This screw holds a battery pack to a server chassis and must stay with the pack when undone. Heights are from the top of the chassis post.

- Post: M3 x 0.5, 5 mm deep. At least 3.5 mm of thread must engage. Tightened to 0.6 N m at most, by a No. 1 cross-head driver.
- It runs in a steel ferrule: bore 3.15 mm up to 4.8 mm; a retaining lip with a 2.5 mm hole from 4.8 to 5.8 mm; from 6.5 mm a 4.9 mm spring pocket, open at the top at 10.7 mm. The lip is formed after the screw is in.
- A spring of 3.8 mm inside diameter pushes up under the head. Undone, the screw must clear the post.
- A coloured plastic cap is moulded round the head.
- 50,000 a year; many exchanges in a life.

The lip sets the shape. A neck of 2.3 mm slides through its hole, and the 4.5 mm thread below stops against it. At rest the tip is then 0.3 mm above the post. The screw goes down 4.5 mm until its head lands on the ferrule, with 4.2 mm of thread engaged. The neck is 5.8 mm long: the travel, the lip and 0.3 mm to spare.

The neck is also the weakest section, 4.15 mm². At 0.6 N m the pull is about 1,000 N, or 241 MPa. With half the torque as twist, about 125 MPa, the combined stress is near 325 MPa. Class 8.8 yields at 640 MPa, so I use 23MnB4, hardened.

The head, 6.5 x 3.4 mm, spans the spring pocket and has a diamond knurl for the cap, drawn plain. Heading and thread rolling do most of the work; only the neck is turned. Nickel plating protects it.

The part in CadQuery (millimetres):

```python
"""Captive screw.

z = 0 is the underside of the head, which at rest is 15.2 mm above the post.
LOW_Z and FERRULE_Z are heights above the pack's underside; the top of the post is at 6.5 there.
"""

import cadquery as cq

LOW_Z = 16
STROKE = 4.5
FERRULE_Z = 6.5
FLANGE = (7.3, 1.2)
LIP_T = 1
HEAD_D = 6.5
HEAD_H = 3.4
CROSS = (3.6, 1, 1.8)
THREAD_D, THREAD_PITCH, THREAD_L, NECK_D, TIP_CLEAR = 3, 0.5, 4.5, 2.3, 0.3
SHANK_D, NECK_L = THREAD_D - 0.65 * THREAD_PITCH, STROKE + LIP_T + 0.3
SCREW_Z = LOW_Z + FLANGE[1] + STROKE
SCREW_L = SCREW_Z - FERRULE_Z - TIP_CLEAR


def cross_recess():
    """A No. 1 cross recess with upright flanks"""
    length, width, _ = CROSS
    return cq.Sketch().rect(length, width).rect(width, length).clean()


r, head, neck = THREAD_D / 2, HEAD_D / 2, THREAD_L - SCREW_L
screw = (
    cq.Workplane("XZ")
    .polyline([
        (0, -SCREW_L), (r - 0.35, -SCREW_L), (r, 0.35 - SCREW_L), (r, neck),
        (NECK_D / 2, neck), (NECK_D / 2, neck + NECK_L),
        (SHANK_D / 2, neck + NECK_L), (SHANK_D / 2, -0.2), (SHANK_D / 2 + 0.2, 0),
        (head, 0), (head, HEAD_H - 0.2), (head - 0.2, HEAD_H), (0, HEAD_H),
    ])
    .close()
    .revolve(360, (0, 0, 0), (0, 1, 0))
)
recess = (
    cq.Workplane("XY", origin=(0, 0, HEAD_H))
    .placeSketch(cross_recess())
    .extrude(-CROSS[2])
)

result = screw.cut(recess)
```
